- Closes an opening in an engine hood's flat roof, over the radiator cap and the oil filler. It is opened daily by hand.
- Datum: the opening's middle. The opening is 656 x 360 mm with 25 mm corners.
- Behind its rear end only 14 mm of the roof is flat before the sheet bends down. There is ample flat roof on the other sides.
- Four M6 threads in the roof, on a rectangle of 440 mm lengthwise by 392 mm across.
- Rain, wash water and engine vibration; nobody stands on it.
- One per machine, 60 a year.

A daily cover should lift off with one hand, so I keep it to a single flat sheet: 2 mm S235, laser cut, about 4.4 kg. Folded edges would keep more water out, but the bend behind the opening leaves no room for one at the rear.

The rear flat is 14 mm, so the cover laps the opening by 10 mm at each end. The long sides hold the threads and get 30 mm, which leaves 14 mm from each hole's centre to the edge. That makes 676 x 420 mm. The corners have the opening's 25 mm radius, so that no sharp point faces the user. Four 6.6 mm holes give an M6 screw enough play to start by hand.

On a plain sheet one hand would find no hold: it lies flat on the roof all round, and only its 2 mm edge stands up. So it has a bow handle in its middle, where it hangs level from the hand. Two M6 x 10 screws hold the handle from below, through two more 6.6 mm holes, 120 mm apart lengthwise. Their heads lie within the opening, clear of the roof, and thread locker holds them against the engine's vibration. The handle's tapped feet cover the holes from above.

The part in CadQuery (millimetres):

```python
"""Service cover."""

import cadquery as cq

M6 = 6
CLEAR = {M6: 6.6}
SKIN = 2
SERVICE = (656, 360)
SERVICE_LAP = (10, 30)
SERVICE_SCREWS = (440, 392)
HANDLE_SCREWS = 120  # for a bow handle, screwed on from below
DOOR_R = 25


result = (
    cq.Workplane("XY")
    .box(
        SERVICE[0] + 2 * SERVICE_LAP[0],
        SERVICE[1] + 2 * SERVICE_LAP[1],
        SKIN,
        centered=(True, True, False),
    )
    .edges("|Z")
    .fillet(DOOR_R)
    .faces(">Z")
    .workplane(origin=(0, 0, SKIN))
    .rarray(SERVICE_SCREWS[0], SERVICE_SCREWS[1], 2, 2)
    .hole(CLEAR[M6])
    .faces(">Z")
    .workplane(origin=(0, 0, SKIN))
    .pushPoints([(-HANDLE_SCREWS / 2, 0), (HANDLE_SCREWS / 2, 0)])
    .hole(CLEAR[M6])
)
```
